A height clamp on a microphone stand grips a painted aluminium tube when a threaded sleeve is tightened by hand. This part does the gripping. The datum is the top rim of the steel clamp body.

- Tube: 22 mm diameter, sliding and turning freely when the clamp is open.
- Body: a conical seat, 15° from the axis, 29.3 mm across at the rim and 11 mm deep.
- The sleeve pushes down through a flat washer, 31 mm outside and 22.6 mm inside, about 8 mm above the rim. Its inside leaves 31.9 mm of room.
- Hand tightening gives about 455 N of push.
- The tube must hold 100 N pressed down, without marks on its paint.
- Half a turn back, 0.5 mm, must free it. It must not stick in the cone.
- One per stand, 200 stands a year.

Paint rules out a metal jaw, so the ring is acetal, turned with its cone and bore in one chucking so that they run true.

The cone matches the seat at 15°. With friction of 0.2 the friction angle is about 11°, so the ring lets go by itself. The push of 455 N becomes 455 / tan(15° + 11.3°) = 920 N of squeeze, and about 180 N of grip. Pressing the tube down pulls the ring deeper.

It is 25 mm across at the tip and 30.4 mm at the top of the cone. Of its 16 mm height, 8 mm sits in the seat. The seat runs 3 mm deeper, but only 1.2 mm of that serves for wear and tightening: at 0.64 / (2 × tan 15°) = 1.2 mm the slit is shut. The last 6 mm is a plain cylinder with a flat end for the washer.

One 2 mm slit lets the ring close by up to 0.6 mm on diameter. The bore is 22 mm, the tube's own size, so it grips all round.

The model, in FreeCAD:

```python
"""Collet. z = 0 is its tip, 8 mm below the rim of the clamp body; +z points up."""

import math
import FreeCAD as App
import Part
from FreeCAD import Vector

EDGE = 0.5
COLLET_TIP_D, COLLET_ANGLE, COLLET_CONE, COLLET_H = 25, 15, 10, 16  # steep enough to let go
COLLET_SLIT = 2
UPPER_D = 22


def barrel(d, z0, z1):
    """A round length about the z axis."""
    return Part.makeCylinder(d / 2, z1 - z0, Vector(0, 0, z0))


def taper(d0, d1, z0, z1):
    return Part.makeCone(d0 / 2, d1 / 2, z1 - z0, Vector(0, 0, z0))


def rims(part, *circles):
    """The circular edges about the z axis with these (diameter, z)."""
    return [e for e in part.Edges if isinstance(e.Curve, Part.Circle)
            and any(abs(e.Curve.Radius - d / 2) < 1e-3
                    and (e.Curve.Center - Vector(0, 0, z)).Length < 1e-3 for d, z in circles)]


def collet_d(z):
    """Diameter of the collet's cone, so far above its tip."""
    return COLLET_TIP_D + 2 * z * math.tan(math.radians(COLLET_ANGLE))


top_d = collet_d(COLLET_CONE)
collet = taper(COLLET_TIP_D, top_d, 0, COLLET_CONE)
collet = collet.fuse(barrel(top_d, COLLET_CONE, COLLET_H))
collet = collet.cut(barrel(UPPER_D, 0, COLLET_H)).removeSplitter()
collet = collet.makeChamfer(EDGE, rims(collet, (top_d, COLLET_H), (UPPER_D, COLLET_H), (UPPER_D, 0)))
collet = collet.cut(Part.makeBox(top_d, COLLET_SLIT, COLLET_H, Vector(0, -COLLET_SLIT / 2, 0)))

result = collet
Part.show(result)
```
